- Purpose: set the free travel of a sliding plate along a threaded rod, and keep the plate off the thread.
- Rod: M6, with a flange nut tightened against each end of this part.
- Plate: 14 mm thick, with an 8.5 mm hole. It must travel 12.5 mm between two buffers.
- Buffers: polyurethane rings, 4 mm thick, 7.8 mm bore, 14 mm outside. They grip this part, one against each nut; in two places of every six, only one is fitted.
- Load: up to 754 N from an air cylinder, besides the nuts' clamping.
- Food hall, wiped daily. 60 a year.

Length is the working dimension: 14 mm of plate, 12.5 mm of travel and two 4 mm buffers make 34.5 mm. Drawn 304 tube, faced square to that length, needs no adjustment on assembly and does not rust when wiped down.

An outside diameter of 8 mm stretches the 7.8 mm buffers enough to hold them, and still passes the plate's 8.5 mm hole. A 0.8 mm wall leaves a 6.4 mm bore, which slips over the M6 rod.

The section is 18.1 mm². The cylinder's 754 N does not press it: the plate pushes a buffer outward against its nut, and the rod takes the load. Only the clamping presses it: about 3 Nm on the nuts gives 2.5 kN, or 138 MPa, so they must not be tightened to the usual M6 torque.

The part in build123d (millimetres):

```python
"""Lane sleeve."""

from build123d import *

LANE_STEP = 12.5
FINGER_T = 14
SLEEVE_D = 8
SLEEVE_WALL = 0.8
BUFFER_T = 4
LANE_SLEEVE = FINGER_T + LANE_STEP + 2 * BUFFER_T
STANDS = (Align.CENTER, Align.CENTER, Align.MIN)
length = LANE_SLEEVE

with BuildPart() as sleeve:
    Cylinder(SLEEVE_D / 2, length, align=STANDS)
    Cylinder(SLEEVE_D / 2 - SLEEVE_WALL, length, align=STANDS, mode=Mode.SUBTRACT)

result = sleeve.part
```
